On the front of a benchtop chiller the user reads the liquid level, sets the temperature and drains the tank. This panel carries or frames those items. In mm: x from the middle, z from the bench, depth from the panel's front face.

- Base: underside z 30.2; M4 at x ±25 and ±88, depth 20; its sides stand inside the cover's, up to z 49
- Cover: inner sides x ±108.5, roof z 373.5, inside corner radius 12.5; M4 through each side at z 350, depth 10
- Sight tube, 7 diameter, at x -85; levels from z 108 (1 l) to 214 (3.5 l), with five even marks
- Display pane 57 x 22 at 0/321.5
- Keys under a glued film, each with a raised pad 10.6 square: ±80.5/345, 0/300 and ±17/300; pressed with 5 N
- Display board: M3 posts at ±67/349 and ±31/298
- Drain collar, 14 diameter, at 80/45
- No opening may pass a 12.5 mm sphere to live parts
- 230 V inside: the panel must be earthed, through the base
- Wiped with ethanol
- 2,000 a year

Everything the user touches here needs a stiff face with accurate openings. I cut it by laser from 1.21 mm steel, fold it on the brake and powder coat it.

A flange 22 mm deep on each side stiffens the face and takes the cover's screw. A foot 34 mm deep goes under the base, where four screws hold it. Toothed washers under the heads of the two at x ±25 cut through the powder coat and earth the panel to the base. The upper corners have a radius of 12 mm, so the gap to the cover stays at 0.5 mm.

The level slot is 10.5 mm wide, narrower than the 12.5 mm sphere. It runs from z 92 to 227, so both end marks are seen with at least 13 mm of tube beyond them. The laser also engraves the five marks, 0.3 mm deep; ethanol cannot wipe them off.

Each key has a 15 mm square hole. That leaves 2.2 mm of free film around the raised pad to flex, and 2 mm webs between the three lower keys. A 14.5 mm notch clears the drain's collar.

The model, in CadQuery:

```python
"""Front panel. The origin lies at bench height, 205 mm behind the panel's front face; +y points to the rear."""

import cadquery as cq

SIDES = (-1, 1)
THICK = 1.52
THIN = 1.21
WIDTH = 220
DEPTH = 430
HEIGHT = 375
COVER_BEND = 12.5
INNER_X = WIDTH / 2 - THICK
PANEL_Y, PANEL_Z, PANEL_GAP, PANEL_FOOT, PANEL_FLANGE, FLANGE_Z, RELIEF = 205, 29, 0.5, 34, 22, (50.5, 357), 1.5
SCREW_Y, SCREW_Z = 195, (40, 350)
FOOT_X = 88
FOOT_Y = 185
CLINCH_HOLE = 5.4
STANDOFF_HOLE = 4.2
M4_HOLE = 4.8
KEYS = [(-80.5, 345), (80.5, 345), (-17, 300), (0, 300), (17, 300)]
KEY_HOLE = 15
WINDOW_Z = 321.5
PANE = (57, 22, 1.5)
LEVEL_X = -85
SLOT = (10.5, 135)
SLOT_Z = 159.5
TICKS, TICK_X = [108 + 26.5 * k for k in range(5)], (-77.5, -73.5)  # 1 l to 3.5 l
DRAIN_X, DRAIN_Z, DRAIN_NOTCH = 80, 45, 14.5
DISPLAY_Z = 324
DISPLAY_HOLES = [(-67, 25), (67, 25), (-31, -26), (31, -26)]


def face_plane():
    """A workplane on the outside of the face, with y pointing up."""
    return cq.Workplane("XZ", origin=(0, -PANEL_Y, 0))


def openings(places, width, height, radius):
    """Cutters for rounded rectangular openings in the face."""
    return face_plane().pushPoints(places).rect(width, height).extrude(-4 * THIN).edges("|Y").fillet(radius)


def panel():
    """A face with a foot under the base and a flange at each side."""
    edge, top = INNER_X - PANEL_GAP, HEIGHT - THICK - PANEL_GAP
    y, z = -PANEL_Y + THIN, PANEL_Z + THIN
    heel = -PANEL_Y + PANEL_FOOT
    sheet = (
        cq.Workplane("YZ")
        .polyline([(-PANEL_Y, PANEL_Z), (heel, PANEL_Z), (heel, z), (y, z), (y, top), (-PANEL_Y, top)])
        .close()
        .extrude(edge, both=True)
    )
    sheet = sheet.edges(cq.selectors.NearestToPointSelector((0, y, z))).fillet(THIN)
    sheet = sheet.edges(cq.selectors.NearestToPointSelector((0, -PANEL_Y, PANEL_Z))).fillet(2 * THIN)
    sheet = sheet.edges("|Y").edges(">Z").fillet(COVER_BEND - PANEL_GAP)

    reliefs = (
        cq.Workplane("XZ")
        .pushPoints([(s * (INNER_X - 3 * THIN + WIDTH / 2), sum(FLANGE_Z) / 2) for s in SIDES])
        .rect(WIDTH, FLANGE_Z[1] - FLANGE_Z[0] + 2 * RELIEF)
        .extrude(DEPTH)
    )

    x, tip = INNER_X - THIN, -PANEL_Y + PANEL_FLANGE
    flanges = (
        cq.Workplane("XY", origin=(0, 0, FLANGE_Z[0]))
        .polyline([
            (-INNER_X, tip), (-INNER_X, -PANEL_Y), (INNER_X, -PANEL_Y), (INNER_X, tip),
            (x, tip), (x, y), (-x, y), (-x, tip),
        ])
        .close()
        .extrude(FLANGE_Z[1] - FLANGE_Z[0])
        .edges("|Z").edges(">>Y[1]").fillet(THIN)
        .edges("|Z").edges("<Y").fillet(2 * THIN)
    )

    cover_screws = (
        cq.Workplane("YZ")
        .center(-SCREW_Y, SCREW_Z[1])
        .circle(CLINCH_HOLE / 2)
        .extrude(WIDTH, both=True)
    )
    foot_screws = (
        cq.Workplane("XY", origin=(0, 0, PANEL_Z))
        .pushPoints([(s * x, -FOOT_Y) for x in (FOOT_X, 25) for s in SIDES])
        .circle(M4_HOLE / 2)
        .extrude(4, both=True)
    )
    return sheet.cut(reliefs).union(flanges).cut(cover_screws).cut(foot_screws)


ticks = True

front = (
    panel()
    .cut(openings([(LEVEL_X, SLOT_Z)], *SLOT, 3))
    .cut(openings([(0, WINDOW_Z)], PANE[0] + 0.4, PANE[1] + 0.4, 1))
    .cut(openings(KEYS, KEY_HOLE, KEY_HOLE, 2))
)

r = DRAIN_NOTCH / 2
drain = (
    face_plane()
    .moveTo(DRAIN_X - r, 0)
    .lineTo(DRAIN_X - r, DRAIN_Z)
    .threePointArc((DRAIN_X, DRAIN_Z + r), (DRAIN_X + r, DRAIN_Z))
    .lineTo(DRAIN_X + r, 0)
    .close()
    .extrude(-4 * THIN)
)
front = front.cut(drain)

display_holes = (
    face_plane()
    .pushPoints([(x, DISPLAY_Z + z) for x, z in DISPLAY_HOLES])
    .circle(STANDOFF_HOLE / 2)
    .extrude(4, both=True)
)
front = front.cut(display_holes)

if ticks:
    marks = (
        face_plane()
        .pushPoints([(sum(TICK_X) / 2, z) for z in TICKS])
        .rect(TICK_X[1] - TICK_X[0], 0.6)
        .extrude(-0.3)
    )
    front = front.cut(marks)

result = front
```
